Each side brush of a street sweeper hangs on a swinging arm, and 400 arms are needed a year. The arm turns on a 12 mm pin in a fork 41 mm wide, with two flanged bushes of 14 mm outside diameter and 0.9 mm flange; a web crosses the fork 33 mm above the pin. From the pin's axis, a lifting rod pulls upward at 93 mm, on a 10 mm shoulder screw with M8 thread beside the arm, on the left or the right. A 6.4 mm motor plate fixes underneath with two M8 screws at 138 and 163 mm. The motor's gearhead stands on that plate from 183 mm on, with the brush centred at 228 mm. The rod pulls up to 1000 N, and a kerb pushes the brush sideways with 500 N. It works in wet road dirt.

Sideways push from the kerb matters more than lifting, and it twists the arm in its fork. So the arm should fill the fork: 38 mm wide, plus two bush flanges, leaves 1.2 mm of play in 41 mm.

Bright S235 bar, 38 × 30 mm, needs only sawing to 198 mm, drilling, reaming and tapping. At the pivot the 14 mm hole leaves 16 mm of height, and 500 N × 228 mm / 3850 mm³ = 30 MPa. If the brush jams while the rod pulls 1000 N, bending at the rod's hole is about 10 MPa.

The bar ends at 178 mm, 5 mm short of the gearhead. Behind the pin it runs on 20 mm, and its corner swings at 25 mm, under the web. The M8 thread for the rod goes right through, so one arm serves both sides of the machine. Zinc plating leaves the reamed bore usable.

The part in build123d (millimetres):

```python
"""Brush arm."""

import math
from build123d import *

PITCH = {3: 0.5, 4: 0.7, 5: 0.8, 6: 1, 8: 1.25, 10: 1.5}
CUT = Mode.SUBTRACT
BAR_W, BAR_H, BAR_FROM, BAR_TO, LIFT_REACH = 38, 30, -20, 178, 93
SEAT_SCREWS = (138, 163)


def facing(point, way, across=None):
    return Location(Plane(origin=point, z_dir=way, x_dir=across))


def contour(*points):
    """A polygon; a corner given as (u, v, r) is rounded."""
    face = Face(Wire.make_polygon([p[:2] for p in points]))
    for u, v, r in (p for p in points if len(p) == 3):
        face = face.fillet_2d(r, [face.vertices().sort_by_distance((u, v, 0))[0]])
    return face if face.normal_at().Z > 0 else -face


def block(x0, x1, y0, y1, z0, z1, mode=Mode.ADD):
    with Locations(((x0 + x1) / 2, (y0 + y1) / 2, (z0 + z1) / 2)):
        Box(abs(x1 - x0), abs(y1 - y0), abs(z1 - z0), mode=mode)


def rod(start, along, d, length, mode=Mode.ADD):
    with Locations(facing(start, along)):
        Cylinder(d / 2, length, align=(Align.CENTER, Align.CENTER, Align.MIN), mode=mode)


def tapped(d, z, depth, at=((0, 0),), place=Location()):
    """Blind tapped holes from the face at z; depth is negative downward. The tap drill runs three pitches on."""
    sign, core = math.copysign(1, depth), d - PITCH[d]
    floor = z + depth + sign * 3 * PITCH[d]
    for x, y in at:
        section = Plane.XZ * contour((0, z), (d / 2, z), (d / 2, z + depth), (core / 2, z + depth), (core / 2, floor), (0, floor + sign * 0.3 * core))
        add(place * Pos(x, y) * Solid.revolve(section, 360, Axis.Z), mode=CUT)


with BuildPart() as part:
    block(-BAR_W / 2, BAR_W / 2, BAR_FROM, BAR_TO, -BAR_H / 2, BAR_H / 2)
    rod((-BAR_W / 2, 0, 0), (1, 0, 0), 14, BAR_W, CUT)
    rod((-BAR_W / 2, LIFT_REACH, 0), (1, 0, 0), 8, BAR_W, CUT)
    tapped(8, -BAR_H / 2, 16, [(0, y) for y in SEAT_SCREWS])

result = part.part
```
